Glued behind a small solar panel, this piece lets a child clip the panel to a mast and set its angle, which must then stay put. Take the tilt axis as datum. The mast ends in a plastic barrel 10 mm in diameter, between flanges 14 mm apart; below the barrel the mast widens to 3.45 mm either side of its middle at 6.2 mm down. The flat glass-epoxy back of the panel lies 8.2 mm from the axis, and the panel's middle is 4 mm further up its slope. The panel weighs 30 g, acting up to 10 mm from the axis, and tilts from level to 60 degrees; at both ends its back meets shoulders on the flanges. If it is forced beyond that, it should come off unbroken. Plan for 20,000 a year.

The panel's weight asks for only 0.03 × 9.81 × 10 = 3 mN·m of holding friction, so a screw or ratchet is not worth its cost. A C-shaped clip that pinches the barrel holds any angle and snaps on by hand. ABS is springy enough, and bonds to the board.

The jaws are 1.2 mm thick and bored 0.22 mm under the barrel's radius, which gives a steady pinch.

The mouth must pass the mast through the whole tilt. The mast fills 29 degrees either side of vertical, and the clip swings 30 degrees either way from mid-tilt. That makes 59, so the mouth opens 68 degrees each way about the mid-tilt direction. It is still only 8.9 mm wide at the bore, so the 10 mm barrel snaps in, and out again when forced.

A 40 mm plate, centred on the panel's middle, gives the glue its area, and a short block ties it to the clip. All is 13.7 mm wide, to turn freely between the flanges.

The part in CadQuery (millimetres):

```python
"""Cradle. A C-clip under a plate, drawn along Z; the barrel's axis is at the origin, and +Y points to the board."""

from math import cos, radians, sin, sqrt, tan
import cadquery as cq

DRAFT = 0.6  # degrees, on the whole outline, each way from the parting plane
BOARD_T = 1.0
TILT_RANGE = (0, 60)
PIVOT_BEHIND, PIVOT_BELOW = 9.2, 4
BARREL_D = 10
BARREL_L = 14
JAW_T, JAW_OPEN, JAW_GRIP, CRADLE_L = 1.2, 68, 0.22, 40  # forced past a stop, the clip comes off unharmed


def slope(angle):
    return tan(radians(angle))


def polar(radius, angle):
    return radius * cos(radians(angle)), radius * sin(radians(angle))


def parted(wire, depth):
    """A plan outline drawn both ways from the parting plane, with draft."""
    end = wire.offset2D(-depth * slope(DRAFT), "intersection")[0].translate(cq.Vector(0, 0, depth))
    half = cq.Workplane(obj=cq.Solid.makeLoft([wire, end], True))
    return half.union(half.mirror("XY"))


inner, face = BARREL_D / 2 - JAW_GRIP, PIVOT_BEHIND - BOARD_T
outer, mouth = inner + JAW_T, -90 - sum(TILT_RANGE) / 2
left, right = PIVOT_BELOW - CRADLE_L / 2, PIVOT_BELOW + CRADLE_L / 2
neck = 3 / 2
shoulder = sqrt(outer**2 - neck**2)  # where the neck leaves the clip

section = (
    cq.Workplane("XY")
    .moveTo(*polar(outer, mouth + JAW_OPEN))
    .threePointArc(polar(outer, 0), (neck, shoulder))
    .lineTo(neck, face - JAW_T)
    .lineTo(right, face - JAW_T)
    .lineTo(right, face)
    .lineTo(left, face)
    .lineTo(left, face - JAW_T)
    .lineTo(-neck, face - JAW_T)
    .lineTo(-neck, shoulder)
    .threePointArc(polar(outer, 135), polar(outer, mouth - JAW_OPEN))
    .lineTo(*polar(inner, mouth - JAW_OPEN))
    .threePointArc(polar(inner, mouth + 180), polar(inner, mouth + JAW_OPEN))
    .close()
)
cradle = parted(section.val(), BARREL_L / 2 - 0.15)

result = cradle
```
